This rail carries one edge of a circuit board under a camera, and its top edge sets the plane of focus. The same piece serves the fixed side and, turned half round, the moving side.

x from the middle, y inward from the board's edge, z from the floor:
- Inner face y = -3.5, top z = 899.2, ends x = ±585. Beyond x = ±559 it passes through a port with its sill at z = 843.
- Guide and lip: M4 from above, y = -9.5, x = ±75, ±225, ±380, ±530.
- Posts, x = ±324: M6 at offsets -15 (z 852) and +15 (z 875); rest pins reach z = 840.
- NEMA 23 motor: (-430, 820).
- M5 roller axles: (±571, 888), (430, 816), and (-403, 865), adjustable by ±5 in x.
- Belt support: M3, x = ±300, ±400, ±500, z = 893.
- Air cylinders, x = ±150 and, on the fixed side, 261: M4 at ±13, z = 858 and 880.
- Sensors, fixed side: M3, x = ±510, ±530, z = 812.
- 15 N at mid-span; 400 a year.

Everything on this side of the conveyor hangs on one plate, so I cut it from 12 mm 6061 and black anodise it. The top edge has to be straight and square over 1170 mm, so it is routed; a laser's edge wouldn't do.

Between the posts the plate is 59 deep. With 15 N in the middle of 648 mm it sags 15 × 648³ / (48 × 69,000 × 207,000) = 0.006 mm, far less than the focus notices.

The underside follows what it carries. It lies at 840 on the rest pins, drops to 786 round the motor and to 800 for the return roller and sensor, and rises to 857 at both ends to clear the port's sill.

One axle gets a slot 10 mm long between centres, so that its roller tensions the belt. The belt support's holes are 3.8 for M3, and that play lets it be set to the guide. Both sides get the holes for the third cylinder and the sensors, which keeps it one piece.

The model, in FreeCAD:

```python
"""Conveyor rail."""

import math
import FreeCAD as App
import Part
from FreeCAD import Vector

TRANSPORT = 900
BOARD = (510, 460)
NEMA_23 = dict(pilot=(38.1, 1.6), square=47.14)
GUIDE_Z = (TRANSPORT - 0.8, TRANSPORT + 10)  # the guide reaches down beside the belt, so that neither it nor a thin board can slip under
RAIL_HALF, RAIL_END_Z, RAIL_T = 585, 857, 12
RAIL_Z = 840
RAIL_FACE = -3.5
RAIL_BACK = RAIL_FACE - RAIL_T
GUIDE_SCREW_X = (-530, -380, 380, 530)
LIP_SCREW_X = (-225, -75, 75, 225)
BELT_T = 1
ROLLER_D = 22
ROLLER_X = 571
ROLLER_HOLE = 5.8
TAKE_UP = 10
PULLEY_D = 30
PULLEY_AT = (-430, 820)
ROLLER_Z = TRANSPORT - BELT_T - ROLLER_D / 2
SNUB_Z, SNUB_OFF = ROLLER_Z - ROLLER_D - BELT_T, (PULLEY_D + ROLLER_D) / 2 + BELT_T
RETURN_AT = (-PULLEY_AT[0], PULLEY_AT[1] - (PULLEY_D - ROLLER_D) / 2)  # the belt runs back level, under what the air cylinders lift
ROLLERS = [(-ROLLER_X, ROLLER_Z), (ROLLER_X, ROLLER_Z), RETURN_AT, (PULLEY_AT[0] + SNUB_OFF, SNUB_Z)]
BED_HIGH = 12
BED_SCREW_X = (-500, -400, -300, 300, 400, 500)
BED_Z = TRANSPORT - BELT_T - BED_HIGH / 2
CLAMP_X = 150
STOP_WIDE = 12
STOP_X = BOARD[0] / 2 + STOP_WIDE / 2
AIR_SCREWS = [(x, z) for x in (-13, 13) for z in (858, 880)]
END_EYE_X = 520
END_EYE_Z = 812
EYE_PITCH = 20
WIDTH_X = 324
UPRIGHT_SCREWS = [(-15, 852), (15, 875)]
PITCH = {2.5: 0.45, 3: 0.5, 4: 0.7, 5: 0.8, 6: 1, 8: 1.25, 12: 1.75, 30: 3.5}
Y = Vector(0, 1, 0)
Z = Vector(0, 0, 1)
BOTH = (-1, 1)


def square(side, u=0, v=0):
    return [(u + i * side / 2, v + k * side / 2) for i in BOTH for k in BOTH]


def outline(y, points):
    """A face at y through corners (x, z) or (x, z, radius)."""
    corners = [Vector(p[0], y, p[1]) for p in points]
    arcs, starts, ends = [], [], []
    for i, p in enumerate(points):
        corner = corners[i]
        if len(p) < 3:
            arcs.append(None)
            starts.append(corner)
            ends.append(corner)
            continue
        r = p[2]
        back = (corners[i - 1] - corner).normalize()
        ahead = (corners[(i + 1) % len(corners)] - corner).normalize()
        half = back.getAngle(ahead) / 2
        start = corner + back * (r / math.tan(half))
        end = corner + ahead * (r / math.tan(half))
        middle = corner + (back + ahead).normalize() * (r / math.sin(half) - r)
        arcs.append(Part.Arc(start, middle, end).toShape())
        starts.append(start)
        ends.append(end)
    edges = []
    for i, arc in enumerate(arcs):
        if arc:
            edges.append(arc)
        edges.append(Part.LineSegment(ends[i], starts[(i + 1) % len(starts)]).toShape())
    return Part.Face(Part.Wire(edges))


def slot(x, y, z, long, d):
    """A face at y: a slot along x, long between its centres."""
    a, b, r = x - long / 2, x + long / 2, d / 2
    return Part.Face(Part.Wire([
        Part.LineSegment(Vector(a, y, z - r), Vector(b, y, z - r)).toShape(),
        Part.Arc(Vector(b, y, z - r), Vector(b + r, y, z), Vector(b, y, z + r)).toShape(),
        Part.LineSegment(Vector(b, y, z + r), Vector(a, y, z + r)).toShape(),
        Part.Arc(Vector(a, y, z + r), Vector(a - r, y, z), Vector(a, y, z - r)).toShape(),
    ]))


def drill(part, spots, way, d, deep):
    return part.cut([Part.makeCylinder(d / 2, deep, Vector(*p), way) for p in spots])


def tap(part, spots, way, m, deep):
    """Blind tapped holes: the thread, and three pitches of core hole under it."""
    part = drill(part, spots, way, m, deep)
    return drill(part, spots, way, round(m - PITCH[m] + 0.01, 1), deep + 3 * PITCH[m])


RAIL_MID = RAIL_FACE - RAIL_T / 2


def make_conveyor_rail():
    (x, z), eye = PULLEY_AT, END_EYE_X
    part = outline(RAIL_BACK, [
        (-RAIL_HALF, RAIL_END_Z, 3), (-eye - 32, RAIL_END_Z, 10), (-eye - 20, z - 34, 6), (x + 36, z - 34, 6),
        (x + 56, RAIL_Z, 10), (RETURN_AT[0] - 40, RAIL_Z, 10), (RETURN_AT[0] - 20, END_EYE_Z - 12, 6),
        (eye + 20, END_EYE_Z - 12, 6), (eye + 32, RAIL_END_Z, 10), (RAIL_HALF, RAIL_END_Z, 3),
        (RAIL_HALF, GUIDE_Z[0]), (-RAIL_HALF, GUIDE_Z[0]),
    ]).extrude(Y * RAIL_T)
    part = drill(part, [(x, RAIL_FACE, z)], -Y, NEMA_23["pilot"][0] + 0.3, RAIL_T)
    part = drill(part, [(u, RAIL_FACE, v) for u, v in ROLLERS[:3]], -Y, ROLLER_HOLE, RAIL_T)
    snub_x, snub_z = ROLLERS[3]
    part = part.cut(slot(snub_x, RAIL_FACE, snub_z, TAKE_UP, ROLLER_HOLE).extrude(Y * -RAIL_T))  # the snub roller is drawn along it to tension the belt
    part = drill(part, [(u, RAIL_FACE, BED_Z) for u in BED_SCREW_X], -Y, 3.8, RAIL_T)  # the bed is set to the guide by their play
    part = drill(part, [(u, RAIL_FACE, v) for u, v in square(NEMA_23["square"], x, z)]
                 + [(c + u, RAIL_FACE, v) for c in (-CLAMP_X, CLAMP_X, STOP_X) for u, v in AIR_SCREWS], -Y, 4, RAIL_T)
    part = drill(part, [(s * WIDTH_X + u, RAIL_FACE, v) for s in BOTH for u, v in UPRIGHT_SCREWS], -Y, 6, RAIL_T)
    part = drill(part, [(s * eye + k * EYE_PITCH / 2, RAIL_FACE, END_EYE_Z) for s in BOTH for k in BOTH], -Y, 3, RAIL_T)
    return tap(part, [(u, RAIL_MID, GUIDE_Z[0]) for u in GUIDE_SCREW_X + LIP_SCREW_X], -Z, 4, 11)


result = make_conveyor_rail()
Part.show(result)
```
